- Keeps the back of a wall mirror off its steel bracket and guides the mirror as it is lowered in from above.
- Datum: the wall, and the underside of the bracket.
- The bracket's plate is 2 mm thick, flat against the wall, with its top edge at a height of 70 mm. At the bottom it bends into a floor, and the bend ends at 4 mm.
- The mirror's back hangs 8 mm from the wall.
- Screw heads stand out to 6 mm from the wall, the upper one up to a height of 65 mm. Beside them 29 mm of plate is free.
- The mirror's painted edge must catch neither on the plate nor on the heads, and its rubbing drags the pad downwards.
- Two per mirror, so 600 a year.

Paint slides past here, so the pad is felt. It is laser cut in side view from 10 mm felt, so that the sheet's thickness becomes the pad's width and any profile costs the same.

On the plate the pad is 6 mm thick, which fills the space from 2 to 8 mm. It starts at a height of 8 mm, clear of the bend, and keeps full thickness up to 62 mm.

From there a ramp thins it to 1.5 mm off the wall at 88 mm. That is 6.5 mm over 26 mm, about 14 degrees, so a mirror held close to the wall is led outwards. At the plate's top edge there is still 4 mm of felt in front of the steel, and at the upper screw the ramp stays in front of the head.

The top steps back to the wall and hooks over the plate's edge with 0.4 mm of play. If the glue gives under the downward drag, the hook comes to rest on the edge and holds the pad.

The part in CadQuery (millimetres):

```python
"""Pad."""

import cadquery as cq

STEEL = 2
SEAM = 0.4
PANEL_OUT = 8
PAD_W = 10
PAD_FOOT = 8
PAD_RAMP = 62
PAD_TOP = 88
PAD_TIP = 1.5
CRADLE_H = 70

pad = (
    cq.Workplane("XY")
    .workplane(offset=-PAD_W / 2)
    .polyline([
        (STEEL, PAD_FOOT), (PANEL_OUT, PAD_FOOT), (PANEL_OUT, PAD_RAMP), (PAD_TIP, PAD_TOP), (0, PAD_TOP),
        (0, CRADLE_H + SEAM), (STEEL, CRADLE_H + SEAM),
    ])
    .close()
    .extrude(PAD_W)
    .edges("|Z")
    .fillet(0.5)
)

result = pad
```
